Behind the blade of a robotic mower the deck is open, and somebody's fingers could get in from the tail or past the wheels. This part closes that side. Datum: x forward from the rear axle, y from the middle, z from the ground.

- Blade: 145 mm radius about (179, 0), z = 25 to 62, tip speed 46 m/s.
- Body keel: flat underside at z = 49, front face at x = 27, about 92 mm to each side. Pilot holes of 3.1 mm at (22.5, ±55).
- Deck posts: ends at z = 49, with 3.1 mm pilot holes at (88, ±160).
- Deck combs: rows of like teeth round the rest of the blade, down to z = 22. The last ones stand at (88, ±169).
- Tyres: 156 mm across on the axle at z = 78, from y = ±128 outward.
- Above: the deck's underside at z = 112.8, from x = 83 forward. Behind that, the body's floor at z = 116 between the keel's sides, and outside them a wheel arch that slopes from z = 162 at x = 40 to z = 116 at x = 88.
- A 12 mm test finger must not pass below the keel or between keel and tyres.
- Reversing onto a root: 75 N on the lowest point.
- 10,000 a year, outdoors.

All four fixing points lie at z = 49, so one flat rail can link them: 8.6 mm wide and 3.2 mm thick, straight under the keel, then slanting forward between blade and tyres. It clears the blade by about 6 mm.

Below it hang 33 teeth down to z = 22, under the lowest blade. They are spaced in three even rows between the screws. The widest gap in the guard, beside a screw, is 9 mm just below the roots' radii for the driver and 10 mm at the tips. From its end teeth to the deck's combs it is 11.3 mm at the tips, so the 12 mm finger stays out between the teeth. Under the tips it doesn't: 22 mm stay open to the ground, and a finger there can reach the blade. Teeth long enough to stop it would drag in the lawn, so the mower must carry a warning against reaching under it. Outside the keel a wall rises from the rail. Under the deck it ends at z = 112, 50 mm above the highest blade. In the lanes beside the tyres that height would leave a window up to 50 mm high below the wheel arch, and the 12 mm finger would pass. So there the wall follows the arch 3 mm below it, from z = 155 at y = ±95 down to z = 121 at x = 80, and the finger stays out. For release it tapers from 4.3 mm at its foot to 2 mm at its highest point. Whether it holds thrown stones is to be tested.

Glass-filled nylon, injection moulded, suits the knocks. With 75 N at a tip, a tooth on the slant takes 61 N along the rail and 43 N across it, and its root sees up to 61 × 24/29 + 43 × 24/35 = 80 MPa. Moist, the nylon bears about 110 MPa. In sharp corners such nylon cracks first, so each tooth has a radius of 0.7 mm at its root; one of 1 mm would run under the screws' heads. Roots under the keel are cored against sink.

The model, in FreeCAD:

```python
"""Rear guard."""

import math

import FreeCAD as App
import Part
from FreeCAD import Vector

CUT_LOW = 25
WALL = 3.2
DRAFT = 1
ROOT = 0.7  # radius at the roots of the teeth
CLEAR = 4.4
GUARD_PLAN = ((22.5, 80, 14), (88, 126, 10), (88, 200, 0), (300, 200, 0))  # the middle line of the rear guard
FLOOR_Z = 116
KEEL_Z = 49
KEEL_X = 27
TOOTH_W = 5.4
TOOTH_D = 6.6
TOOTH_CORE = 2.2
COMB_Z = CUT_LOW - 3  # the teeth reach 3 below the blade at its lowest cut, all round
GUARD_SCREWS, GUARD_TEETH, GUARD_RAIL, GUARD_WALL, DRIVER_D = ((GUARD_PLAN[0][0], 55), (GUARD_PLAN[2][0], 160)), (9, 12), 8.6, 4.3, 9  # teeth between the inner screws, and on to each outer one
GUARD_TOP = ((40, 159), (80, 120.7))  # the slope of the wall's top beside the keel, 3 under the wheel arch


def tan(degrees):
    return math.tan(math.radians(degrees))


def pairs(*places):
    """Each place and its twin on the right side."""
    return [(x, side * y) for x, y in places for side in (1, -1)]


def whole(half):
    return (*half, *((x, -y, r) for x, y, r in reversed(half)))


def oblong(length, width, r):
    return tuple((i * length / 2, j * width / 2, r) for i, j in ((-1, 1), (1, 1), (1, -1), (-1, -1)))


def outline(plan, inset=0.0, z=0.0):
    """A clockwise plan with its corners rounded, moved inward by inset."""
    corners, ends, edges = [Vector(x, y, z) for x, y, _ in plan], [], []
    for k, corner in enumerate(corners):
        a = (corner - corners[k - 1]).normalize()
        b = (corners[(k + 1) % len(plan)] - corner).normalize()
        middle, convex = Vector(a.y + b.y, -a.x - b.x, 0), 1 if a.cross(b).z < 0 else -1
        corner = corner + middle * (inset / (1 + a.dot(b)))
        r, turn = plan[k][2] and max(plan[k][2] - convex * inset, 0.6), math.acos(a.dot(b)) / 2
        middle.normalize()
        ends.append((corner - a * (r * math.tan(turn)), corner + middle * (convex * r * (1 / math.cos(turn) - 1)), corner + b * (r * math.tan(turn))))
    for k, (start, middle, end) in enumerate(ends):
        if plan[k][2]:
            edges.append(Part.Arc(start, middle, end).toShape())
        edges.append(Part.LineSegment(end, ends[(k + 1) % len(plan)][0]).toShape())
    return Part.Wire(edges)


def drafted(plan, z0, z1, inset=0.0, draft=DRAFT):
    """A prism that narrows from z0 to z1."""
    return Part.makeLoft([outline(plan, inset, z0), outline(plan, inset + abs(z1 - z0) * tan(draft), z1)], True, True)


def polygon(points):
    points = [Vector(*p) for p in points]
    return Part.Face(Part.makePolygon(points + points[:1]))


def turned(*profile):
    """A solid of revolution about z through (radius, height)."""
    return polygon([(r, 0, z) for r, z in profile]).revolve(Vector(0, 0, 0), Vector(0, 0, 1), 360)


def peg(d, z0, z1, at=(0, 0), draft=0.6):
    """A round boss or core pin, d across at z0, that narrows toward z1."""
    return turned((0, z0), (d / 2, z0), (d / 2 - abs(z1 - z0) * tan(draft), z1), (0, z1)).translated(Vector(*at, 0))


def bore(d, mouth, end, lead=0.4, draft=0.0):
    """A hole with a lead-in at its mouth."""
    way = math.copysign(lead, end - mouth)
    return turned((0, mouth - way), (d / 2 + 2 * lead, mouth - way), (d / 2, mouth + way), (d / 2 - abs(end - mouth) * tan(draft), end), (0, end))


def screw_hole(d, mouth, end):
    """The cored hole of a tapping screw, d across half-way down the thread."""
    return bore(d + 0.1, mouth, end, draft=0.55)


def hole(d, z0, z1, at=(0, 0)):
    return peg(d, z0, z1, at, 0)


def across(profile, reach=200):
    """A side view (x, z) drawn out along y."""
    return polygon([(x, -reach, z) for x, z in profile]).extrude(Vector(0, 2 * reach, 0))


def tooth(foot):
    """A guard's tooth, from just above the foot of its rail down to the tips."""
    return drafted(oblong(TOOTH_W, TOOTH_D, 1.2), foot + 1, COMB_Z, draft=1.2)


def guard_teeth():
    """The places of the rear guard's teeth: three even rows between its four screws."""
    edges = outline(whole(GUARD_PLAN)).OrderedEdges
    length = sum(e.Length for e in edges)

    def station(x, y):
        """The way along the path to a point on one of its straights."""
        point, way = Vector(x, y, 0), 0
        for e in edges:
            if e.distToShape(Part.Vertex(point))[0] < 1e-6:
                return way + (point - e.valueAt(e.FirstParameter)).Length
            way += e.Length

    def place(way):
        way %= length
        for e in edges:
            if way <= e.Length:
                break
            way -= e.Length
        t = e.getParameterByLength(way)
        along = e.tangentAt(t)
        return App.Placement(e.valueAt(t), App.Rotation(Vector(0, 0, 1), math.degrees(math.atan2(along.y, along.x))))

    stations = [station(x, y) for x, y in sorted(pairs(*GUARD_SCREWS), key=lambda at: at[1])]
    places, room = [], (TOOTH_W + DRIVER_D) / 2
    for start, end, count in zip(stations, stations[1:], (GUARD_TEETH[1], *GUARD_TEETH)):
        span = (end - start) % length - 2 * room
        places += [place(start + room + span * k / (count - 1)) for k in range(count)]
    return places


def make_rear_guard():  # it closes the ring of teeth behind the blade, and the lanes between keel and tyres
    plan, foot, top, end = whole(GUARD_PLAN), KEEL_Z - WALL, FLOOR_Z - WALL - 0.5, GUARD_SCREWS[1][1]
    high, tail = GUARD_TOP[0][1], GUARD_TOP[1][0]  # the high part of the wall ends short of the deck's tail

    wall = drafted(plan, KEEL_Z - 1, high + 1, -GUARD_WALL / 2, 0.6).cut(drafted(plan, high + 2, KEEL_Z - 2, GUARD_WALL / 2 - 1.2, 0.6))
    wall = wall.common(across([(KEEL_X + 1.3, KEEL_Z - 1), (120, KEEL_Z - 1), (120, top), (tail + 3, top), (tail + 0.2, top + 3), *GUARD_TOP[::-1], (KEEL_X + 3.2, high)]))
    under_deck = whole(((KEEL_Z - 1, end - 5.5, 0), (86, end - 6.3, 0), (top + 1, 126, 0), (high + 1, 126, 0), (high + 1, 95.4, 0), (top + 3, 94.4, 0), (top, 91.4, 0)))  # heights and half widths; above top, only beside the keel
    wall = wall.common(polygon([(0, y, z) for z, y, _ in under_deck]).extrude(Vector(120, 0, 0))).removeSplitter()

    guard = drafted(plan, KEEL_Z, foot, -GUARD_RAIL / 2).cut(drafted(plan, foot - 1, KEEL_Z + 1, GUARD_RAIL / 2))
    guard = guard.common(Part.makeBox(120, 2 * end, 100, Vector(0, -end, 0)))
    bosses = []
    for x, y in pairs(GUARD_SCREWS[1]):
        boss = peg(GUARD_RAIL + 1, KEEL_Z, foot, (x, y))
        bosses.append(boss.rotated(Vector(x, y, 0), Vector(0, 0, 1), -math.copysign(90, y)))  # its seam lies inside the rail
    guard = guard.multiFuse(bosses).removeSplitter()

    places = guard_teeth()
    one_tooth = tooth(foot)
    guard = guard.multiFuse([one_tooth.transformed(place.toMatrix()) for place in places]).removeSplitter()
    roots = [e for e in guard.Edges
             if abs(e.BoundBox.ZMin - foot) < 0.01 and abs(e.BoundBox.ZMax - foot) < 0.01
             and e.Length < 5]  # the rail's own edges are longer
    guard = guard.makeFillet(ROOT, roots)

    guard = guard.multiFuse(wall.Solids).removeSplitter()
    holes = [hole(CLEAR, KEEL_Z + 1, foot - 1, at) for at in pairs(*GUARD_SCREWS)]
    core = screw_hole(TOOTH_CORE, KEEL_Z, foot - 1.5)
    holes += [core.transformed(place.toMatrix()) for place in places if place.Base.x < KEEL_X - TOOTH_CORE]  # cored roots, under the keel
    return guard.cut(holes).removeSplitter()


result = make_rear_guard()
Part.show(result)
```
